On a small tracked carrier, this part holds the drive sprocket's shaft so that track pull stays out of the gearbox. Measured from the gearbox's 110 mm flange, the inner face of the 6 mm side wall lies at 70 mm, with a 72.3 mm hole, and the sprocket's middle lies at 130 mm, where the track pulls with up to 4.65 kN. Two 35 x 72 x 23 bearings with a 15 mm spacer between them fill 4 to 65 mm, a 62 x 7 shaft seal follows outboard, the gearbox's 72 mm pilot enters by 3.7 mm, and six M8 screws on a 92 mm circle run from the wall into the gearbox; mud and splashes reach the outer end, and 120 are needed a year.

The track pulls 76.5 mm outside the outer bearing's middle, and the bearings stand only 38 mm apart. The outer one therefore takes 4.65 x 114.5 / 38 = 14 kN, and it needs a stiff, round seat. I turn the housing from S355 bar, 110 mm across to match the flange, and zinc plate it. At 120 a year a casting pattern isn't worth its cost.

The 72.02 mm bore lets the outer rings slide in from the gearbox end against a shoulder at 65 mm. The gearbox's pilot closes the stack with 0.3 mm of end play. Beyond the shoulder the bore narrows to 62 mm for the seal.

A 72 mm spigot, 6 mm long, centres the housing in the wall. The six 9 mm holes run right through, so one set of screws clamps wall, housing and gearbox. They leave 5.5 mm of metal beside the bearing bore.

The model, in CadQuery:

```python
"""Bearing housing."""

import cadquery as cq

LEAD_IN = 0.8
CLEAR = {3: 3.4, 4: 4.5, 5: 5.5, 6: 6.6, 8: 9, 10: 11, 12: 13.5}
BODY_W = 590
WALL_T = 6
WALL_OUT = BODY_W / 2
WALL_X = WALL_OUT - WALL_T
DRIVE_BEARING = (35, 72, 23)  # 4207-2RS
SEAL = (50, 62, 7)
HOUSING_D, HOUSING_L, HOUSING_SPIGOT, HOUSING_PCD, HOUSING_BOLTS, PILOT_L = 110, 70, 72, 92, 6, 4
GEARBOX_X = WALL_X - HOUSING_L
SPACER_L = 15
BEARING_XS = (GEARBOX_X + PILOT_L, GEARBOX_X + PILOT_L + DRIVE_BEARING[2] + SPACER_L)
NOSE_X = BEARING_XS[1] + DRIVE_BEARING[2]

seat, bore = NOSE_X - GEARBOX_X, DRIVE_BEARING[1] + 0.02  # H7: the outer rings slide in
housing = (
    cq.Workplane("XY")
    .circle(HOUSING_D / 2)
    .extrude(HOUSING_L)
    .faces(">Z")
    .edges()
    .chamfer(LEAD_IN)
    .faces(">Z")
    .workplane()
    .circle(HOUSING_SPIGOT / 2)
    .extrude(WALL_T)
    .faces("<Z")
    .workplane()
    .hole(bore, seat)
    .faces(">Z")
    .workplane()
    .hole(SEAL[1])
    .faces("<Z or >Z")
    .edges()
    .chamfer(LEAD_IN)
    .faces("<Z")
    .workplane()
    .polarArray(HOUSING_PCD / 2, 0, 360, HOUSING_BOLTS)
    .hole(CLEAR[8])
)

result = housing
```
